The hand-turned screw of a table rail clamp: a nurse turns a knob at its top, and it draws a jaw up under the rail. 200 a year, wiped with disinfectant.

Heights are from the top face of the fixed hook that it hangs in.

- Hook: 8 mm thick, bore 8.05 mm, with a 1 mm bronze washer on top. A recess 14 mm wide and 3 mm deep lies below it.
- The spindle must stay in the hook when the clamp is open.
- Jaw: M8 thread, 12 mm long, from −98 to −86 mm when open. It rises 25 mm, and grips at 16 to 18 mm of rise.
- A spring with a 10 mm bore surrounds the spindle above the jaw.
- A washer under the lower end, held by an M4 screw, stops the open jaw.
- Knob: foot at +38.5 mm, 8.2 mm square socket 11 mm deep, M4 screw from above. The cover's hole below it is 13.6 mm.
- Load: 3 N m and 1.9 kN.

Turned from 303 stainless, which cuts well and needs no coating that a moving thread would wear off.

The shank is 8 mm, with 53 mm of M8 thread from the tip, enough for the jaw's whole travel. Above the hook it steps up to 13 mm. This shoulder presses on the washer and carries the pull, and it still passes the cover's hole.

An E-clip under the hook keeps the spindle in. Its groove, 6 mm in diameter, is the weakest section: 1.9 kN gives 67 MPa of tension and 3 N m gives 71 MPa of shear, together about 140 MPa. That is well under the yield of 303.

The top 11 mm is milled to an 8 mm square, so the knob's screw only holds the knob down and carries no torque. The M4 hole in the tip ends about 11 mm in, below the thread that the jaw uses when it grips.

The part in build123d (millimetres):

```python
"""Spindle. z points up; the hook's top face, from which the brief gives its heights, is at z = 355."""

import math
from typing import NamedTuple
from build123d import *

CLAMP_Z = (245, 393)
TOWER_TOP = 347
JAW_Z = (257, 269)
HOOK_TOP = TOWER_TOP + 8
ADD = Mode.ADD
CUT = Mode.SUBTRACT
Z = Vector(0, 0, 1)


def sin(degrees):
    return math.sin(math.radians(degrees))


def cos(degrees):
    return math.cos(math.radians(degrees))


def point(axis, a, b, h):
    """(a, b) are (y, z) for axis X, (x, z) for Y and (x, y) for Z; h lies along the axis."""
    return Vector(*{"X": (h, a, b), "Y": (a, h, b), "Z": (a, b, h)}[axis])


def outline(corners, axis="Z", h=0):
    """A face through corners (a, b) or (a, b, radius)."""
    spots, edges, ends = [point(axis, c[0], c[1], h) for c in corners], [], []
    for k, (corner, p) in enumerate(zip(corners, spots)):
        radius = corner[2] if len(corner) > 2 else 0
        u, v = (spots[k - 1] - p).normalized(), (spots[(k + 1) % len(spots)] - p).normalized()
        half = u.get_angle(v) / 2
        leg = radius * cos(half) / sin(half)
        ends.append((p + u * leg, p + (u + v).normalized() * (radius / sin(half) - radius) if radius else None, p + v * leg))
    for (a, middle, b), following in zip(ends, ends[1:] + ends[:1]):
        if middle is not None:
            edges.append(Edge.make_three_point_arc(a, middle, b))
        if (following[0] - b).length > 1e-6:
            edges.append(Edge.make_line(b, following[0]))
    return Face(Wire(edges))


def oblong(a0, a1, b0, b1, radius=0):
    return [(a0, b0, radius), (a1, b0, radius), (a1, b1, radius), (a0, b1, radius)]


def prism(corners, axis, h0, h1, mode=ADD, at=Location(), edge=0):
    """Extrudes an outline from h0 to h1; edge rounds the rims of both ends."""
    solid = Solid.extrude(outline(corners, axis, h0), point(axis, 0, 0, h1 - h0))
    if edge:
        rims = solid.faces().sort_by(getattr(Axis, axis))
        solid = solid.fillet(edge, rims[0].edges() + rims[-1].edges())
    add(at * solid, mode=mode)


def rod(d, axis, h0, h1, centre=(0, 0), mode=ADD, at=Location()):
    add(at * Solid.make_cylinder(d / 2, abs(h1 - h0), Plane(point(axis, *centre, min(h0, h1)), z_dir=point(axis, 0, 0, 1))), mode=mode)


def turned(section, mode=ADD, at=Location()):
    """Revolves a section of corners (diameter, z) or (diameter, z, radius) about z."""
    revolve(at * outline([(c[0] / 2, *c[1:]) for c in section], "Y"), axis=Axis.Z.located(at), mode=mode)


PITCH = {2: 0.4, 2.5: 0.45, 3: 0.5, 4: 0.7, 5: 0.8, 6: 1, 8: 1.25}
DRILL_POINT = 0.182  # the height of a 140 degree point over its diameter


class Bore(NamedTuple):
    at: Vector
    way: Vector  # into the metal
    d: float
    depth: float  # at the full diameter
    through: bool = True
    tap: float = 0
    thread: float = 0  # the thread's length
    sink: float = 0  # the countersink's diameter
    seat: tuple = ()  # the counterbore's diameter and depth
    ream: bool = False
    bored: bool = False


def tapped(m, spots, way, length, through=False):
    return [Bore(p, way, round(m - PITCH[m], 2), length + (0 if through else 3 * PITCH[m]), through, m, length) for p in spots]


def drill(*groups):
    """Cuts holes; threads are drawn plain, at the major diameter."""
    for h in (h for group in groups for h in group):
        section = [(h.tap, 0), (h.tap, h.thread)] if h.tap else [(h.d, 0)]
        if h.sink:
            section = [(h.sink, 0), (h.d, (h.sink - h.d) / 2)]
        if h.seat:
            section = [(h.seat[0], 0), h.seat, (h.tap or h.d, h.seat[1]), *section[1:]]
        if not (h.tap and h.through):
            section += [(h.d, h.thread)] * bool(h.tap) + [(h.d, h.depth)]
        turned([(0, 0), *section, (0, h.depth + (0 if h.through else DRILL_POINT * h.d))], CUT, Location(Plane(h.at, z_dir=h.way)))


KNOB_Z = CLAMP_Z[1] + 0.5
SPINDLE_TIP = JAW_Z[0]
CLIP_Z = TOWER_TOP - 0.85
SPINDLE = [(0, SPINDLE_TIP), (6.8, SPINDLE_TIP), (8, SPINDLE_TIP + 0.6), (8, CLIP_Z), (6, CLIP_Z), (6, CLIP_Z + 0.75), (8, CLIP_Z + 0.75), (8, HOOK_TOP + 1), (13, HOOK_TOP + 1), (13, KNOB_Z + 11), (0, KNOB_Z + 11)]

with BuildPart() as spindle:
    turned(SPINDLE)
    with BuildPart(mode=CUT):  # the square for the knob
        rod(20, "Z", KNOB_Z, KNOB_Z + 11)
        prism(oblong(-4, 4, -4, 4, 0.5), "Z", KNOB_Z, KNOB_Z + 11, CUT)
    drill(tapped(4, [Z * (KNOB_Z + 11)], -Z, 8), tapped(4, [Z * SPINDLE_TIP], Z, 8.5))

result = spindle.part
```
